At each end of the robot's frame a shelf must carry the edges of the body shell and hood. One design serves both ends, 400 a year.

Datum: the frame's vertical end face and its middle. u is the distance out, y sideways, z up from the frame's two M5 threads at y = ±134. All neighbours sit at z = 14:
- shell lugs, M4 screws from above: u = 59, y = ±69
- hood studs, in rubber sockets for a 12 mm hole in a 2.5 mm panel: u = 52, y = ±104
- a vent shield, 4 mm rivets: u = 27.5, y = 0 and ±90
- a sensor 44 mm wide, which hangs through the shelf from u = 50 outward; its cradle takes tapping screws from below at u = 58.5, y = ±31.

The shell's inside is at u = 82. A hand push of 250 N reaches the vent shield 30 mm above the shelf.

The sockets settle the thickness: 2.5 mm sheet. In 5052 it folds to a tight radius, and one bend makes the part, with a 26 mm flange against the frame and a shelf reaching 70 mm out. That stays about 12 mm inside the shell.

The push tries to bend the shelf at its root: 250 N × 31 mm = 7.8 N m. Over the 290 mm length the section modulus is 290 × 2.5² / 6 = 302 mm³, so the stress is 26 MPa on average. It is higher beside the two screws, which is to be tested.

The lug screws get clinch nuts in 5.4 mm holes, because the sheet is too thin for a good M4 thread. A notch 47 mm wide, open at the front edge, lets the sensor through with 1.5 mm a side. Its cradle stands astride the notch on two 3.4 mm holes. The outer corners are rounded to 20 mm.

The model, in CadQuery:

```python
"""Cover rail, drawn in place at the robot's front end.

Out is -x: the frame's end face lies at x = -167.5, so u = -167.5 - x. The two M5 threads lie at z = 608, the brief's z = 0."""

import math
import cadquery as cq

FORE, AFT, LEFT = cq.Vector(-1, 0, 0), cq.Vector(1, 0, 0), cq.Vector(0, -1, 0)
BOTH = (-1, 1)
WALL = 3
GLUE = 0.1
END_CROWN = 2200  # radius of the front and rear walls in plan
SPLIT_SIDE, WHOLE_SIDE = (5000, 1.3), (2500, 0)  # side walls in plan: radius, draft at the seam
BODY_ROWS = [(297, 295, 315, 254, 102, 78), (470, 274, 294, 242, 95, 70), (645, 250, 270, 224, 86, 64)]
HOOD_ROWS = [(649, 249, 269, 223, 86, 64), (820, 224, 242, 203, 76, 66), (1000, 195, 204, 180, 64, 64)]
VENT_SHIELD_X = -210
SHEET = 2.5  # folded aluminium; the inner bend radius is one thickness
FRAME_FRONT = -165
FRAME_HALF = 150
FLANGE = 26
EDGE = 16
RAIL_Z, RAIL_REACH, LUG_Y, STUD_Y, STUD_Z, LUG_REACH = 622, 70, 70, 105, 662, 22
CLEAR = {3: 3.4, 4: 4.5, 5: 5.5, 6: 6.6, 8: 9}
CLINCH = {4: (5.4, 7.9, 2), 5: (6.4, 8.7, 2), 6: (8.7, 11, 4)}  # hole, body, height
RIVET_HOLE = 4.1


def plan(z, front, rear, half, r_front, r_rear, inset=0, side=SPLIT_SIDE):
    """The body in plan: four crowned walls and four round corners."""
    crown, draft = side
    lean = math.radians(draft)

    def quarter(reach, r):
        a = cq.Vector(reach - END_CROWN, 0, 0)
        b = cq.Vector(-crown * math.sin(lean), half - crown * math.cos(lean), 0)
        ra, rb, d = END_CROWN - r, crown - r, (b - a).Length
        along, u = (ra * ra - rb * rb + d * d) / (2 * d), (b - a).normalized()
        c = a + u * along + cq.Vector(-u.y, u.x, 0) * math.sqrt(ra * ra - along * along)
        corner = [c + way.normalized() * (r - inset) for way in (c - a, cq.Vector(1, 1, 0), c - b)]
        middle = (corner[2] + cq.Vector(0, half, 0)) * 0.5
        return [*corner, b + (middle - b).normalized() * (crown - inset)]

    right = [
        *[(p.x, p.y) for p in quarter(rear, r_rear)],
        (0, half - inset),
        *[(-p.x, p.y) for p in quarter(front, r_front)[::-1]],
    ]
    if not draft:
        right = right[:3] + right[4:5] + right[6:]
    ring = [*right, (inset - front, 0), *[(x, -y) for x, y in right[::-1]], (rear - inset, 0), right[0]]
    points = [cq.Vector(x, y, z) for x, y in ring]
    return cq.Wire.assembleEdges(
        [cq.Edge.makeThreePointArc(*points[k:k + 3]) for k in range(0, len(points) - 1, 2)]
    )


def lofted(rows, inset, side=SPLIT_SIDE):
    """A smooth body through rows; inset gives the room inside a wall of that thickness."""
    skin = lofted(rows, 0, side) if inset else None
    wires = []
    for k, (z, front, rear, half, *radii) in enumerate(rows):
        more = [0, 0, 0]
        if inset:
            start = cq.Vector(1, 1, z + (-0.1 if k else 0.1))
            normals = [on_skin(skin, start, way)[1] for way in (FORE, AFT, LEFT)]
            more = [inset / math.hypot(n.x, n.y) - inset for n in normals]
        wires.append(plan(z, front - more[0], rear - more[1], half - more[2], *radii, inset, side))
    return cq.Solid.makeLoft(wires)


def on_skin(form, start, way):
    """Where a line from inside meets a cover, and the normal out of the wall."""
    inside = cq.Edge.makeLine(start, start + way * 1000).intersect(form)
    hit = max(inside.Vertices(), key=lambda v: v.Center().dot(way))
    wall = min(form.Faces(), key=lambda f: f.distance(hit))
    return hit.Center(), wall.normalAt(hit.Center())


def behind_wall(form, y, z):
    """The x and y of a place LUG_REACH into the robot from the front wall."""
    point, normal = on_skin(form, cq.Vector(0, y, z), FORE)
    place = point - cq.Vector(normal.x, normal.y, 0).normalized() * LUG_REACH
    return place.x, place.y


body = lofted(BODY_ROWS, WALL + GLUE)
hood = lofted(HOOD_ROWS, WALL + GLUE, WHOLE_SIDE)

RAIL_SCREWS = [(s * (FRAME_HALF - EDGE), RAIL_Z - 14) for s in BOTH]  # y, z
CRADLE_SCREWS = [(-226, s * 31) for s in BOTH]
LUG_SCREWS = [behind_wall(body, s * LUG_Y, RAIL_Z) for s in BOTH]
STUD_SOCKETS = [behind_wall(hood, s * STUD_Y, STUD_Z) for s in BOTH]
VENT_SHIELD_RIVETS = [(VENT_SHIELD_X + 15, y) for y in (-90, 0, 90)]

x = FRAME_FRONT - SHEET
front = cq.Workplane("YZ", origin=(x, 0, 0))
top = cq.Workplane("XY", origin=(0, 0, RAIL_Z))

rail = (
    cq.Workplane("XZ")
    .moveTo(x, RAIL_Z - FLANGE)
    .lineTo(x, RAIL_Z - 2 * SHEET)
    .tangentArcPoint((-2 * SHEET, 2 * SHEET))
    .lineTo(x - RAIL_REACH, RAIL_Z)
    .lineTo(x - RAIL_REACH, RAIL_Z - SHEET)
    .lineTo(x - 2 * SHEET, RAIL_Z - SHEET)
    .tangentArcPoint((SHEET, -SHEET))
    .lineTo(x - SHEET, RAIL_Z - FLANGE)
    .close()
    .extrude(FRAME_HALF - 5, both=True)
    .edges("|Z and <X")
    .fillet(20)
)
rail = rail.copyWorkplane(front).pushPoints(RAIL_SCREWS).hole(CLEAR[5])
rail = rail.copyWorkplane(top).pushPoints(LUG_SCREWS).hole(CLINCH[4][0])
rail = rail.copyWorkplane(top).pushPoints(STUD_SOCKETS).hole(12)
rail = rail.cut(
    cq.Workplane("XY", origin=(x - RAIL_REACH, 0, RAIL_Z)).box(48, 47, 4 * SHEET).edges("|Z").fillet(3)
)  # for the depth sensor
rail = rail.copyWorkplane(top).pushPoints(CRADLE_SCREWS).hole(CLEAR[3])
rail = rail.copyWorkplane(top).pushPoints(VENT_SHIELD_RIVETS).hole(RIVET_HOLE)

result = rail
```
